The lid of an oil-filled case squeezes a flat rubber gasket. Screws tightened by feel would crush it in one place and leave it loose in another. Your part lies beside the gasket and fixes the squeeze.

The case's flange measures 396 × 2002 mm outside with 20 mm corners, round an opening of 336 × 1926 mm with 6 mm corners. The gasket is 3 mm thick and covers the band from 2 to 8 mm outside the opening. It should be squeezed by about a sixth. From the flange's centre, M8 screws stand at 187 mm each side, 13 in a row at 150 mm pitch, and at 989 mm toward each end, at 0 and ±110 mm. The joint sees sea water outside. Four a year are needed.

A hard stop settles the squeeze: the lid comes down until it meets metal. With a 3 mm gasket, 2.5 mm of aluminium leaves it squeezed by exactly a sixth, however hard the screws are turned.

The frame is laser-cut from 2.5 mm 5052-H32 sheet, whose even thickness does the work, so nothing is machined. It has the flange's outline and 32 holes of 9 mm, and the screws keep it in place.

Its window starts 8.1 mm outside the opening, 0.1 mm clear of the gasket. The frame therefore also locates the gasket and backs it against pressure from within. Squeezed rubber keeps its volume, so the 6 mm band wants to grow to 7.2 mm. It can do so inward, where 2 mm is free.

The model, in CadQuery:

```python
"""Gasket frame."""

import cadquery as cq

SIDES = (-1, 1)  # the two signs of a mirrored place
CLEAR = {3: 3.4, 4: 4.5, 5: 5.5, 6: 6.6, 8: 9, 10: 11, 12: 13.5, 16: 17.5}


def oblong(length, width, height, r):
    return (
        cq.Workplane("XY")
        .box(length, width, height, centered=(True, True, False))
        .edges("|Z")
        .fillet(r)
    )


CELL = (330, 171, 220)
CELLS = 11
CELL_STEP = 175
CELL_PLAY = 3
TUB_HALF = CELL[0] / 2 + CELL_PLAY
TUB_L = CELLS * CELL_STEP + 1
RIM_W = 30
SPACER_T = 2.5
SPACER_EDGE = 8.1
RIM_SCREWS = [
    *[(side * (TUB_HALF + 19), 150 * k) for side in SIDES for k in range(-6, 7)],
    *[(110 * k, side * (TUB_L / 2 + 26)) for side in SIDES for k in (-1, 0, 1)],
]


def rim_window(grow=0):
    return oblong(2 * (TUB_HALF + grow), TUB_L + 2 * grow, SPACER_T, 6 + grow)


result = (
    oblong(2 * (TUB_HALF + RIM_W), TUB_L + 2 * (RIM_W + 8), SPACER_T, 20)
    .cut(rim_window(SPACER_EDGE))
    .faces(">Z")
    .workplane(origin=(0, 0, 0))
    .pushPoints(RIM_SCREWS)
    .hole(CLEAR[8])
)
```
